Steel bushes, 30 mm across and 37 g, slide down a spout that leaves the side of a steel box and falls at 22 degrees over a level reach of 160 mm. The spout is 140 mm wide, in 1.5 mm sheet, with a front wall whose level top is 72 mm above the floor's upper end. The bushes come onto it over its low rear wall, from a trough that runs forward and falls at 25 degrees; the trough's lip is 109 mm behind the spout's front face and 34 mm above the floor's upper end. A frame rail passes below its front part: measured from the spout's front face, the rail's rear face is 45 mm back. Design the piece that keeps every bush behind the rail, at least 15 mm clear of it, so that none lands on it. Two a year are needed.

The bushes only need a fence, so this is a flat piece of 1.5 mm DC01, laser-cut and welded upright to the spout's floor. The guiding face is 65 mm behind the spout's front face. It clears the rail by 20 mm and leaves more than two bush widths for the lane behind it.

The lower edge is cut at 22 degrees to lie on the sloping floor; the upper edge is level. The fence is therefore 51 mm high at the box and 114 mm at the outlet, always well above a bush that stands on edge on the spout's floor. Its top stays 20 mm below the front wall's.

A bush that rolls off the trough on edge touches the fence when its middle is 29 mm past the lip. The middle is then at most 34 - 29 tan 25° + 15 / cos 25° = 37 mm above the floor's upper end, 15 mm below the fence's top, so the fence stops it. One that bounces out of the trough higher than that could go over. This has to be watched for in the first run; if it happens, the fence must be made 20 mm higher, level with the front wall.

It is 156 mm long: it starts 1 mm from the box and ends 3 mm short of the spout's reach, so neither end has to be fitted.

CAD program (FreeCAD, mm):

```python
"""Spout baffle. Keeps the bushes behind the frame rail.

Drawn lying down: x runs out from the box, y up from the underside of the floor's upper end, and z forward from the guiding face.
"""

import math
import FreeCAD as App
import Part
from FreeCAD import Vector

SHEET = 1.5
SPOUT_REACH = 160
SPOUT_SLOPE = 22
SPOUT_FRONT_H = 72
SPOUT_SIN, SPOUT_COS = math.sin(math.radians(SPOUT_SLOPE)), math.cos(math.radians(SPOUT_SLOPE))

floor, reach = SHEET / SPOUT_COS, SPOUT_REACH - 3
profile = Part.makePolygon([
    Vector(1, floor - SPOUT_SIN / SPOUT_COS, 0),
    Vector(reach, floor - reach * SPOUT_SIN / SPOUT_COS, 0),
    Vector(reach, SPOUT_FRONT_H - 20, 0),
    Vector(1, SPOUT_FRONT_H - 20, 0),
    Vector(1, floor - SPOUT_SIN / SPOUT_COS, 0),
])
baffle = Part.Face(profile).extrude(Vector(0, 0, SHEET))

result = baffle
Part.show(result)
```
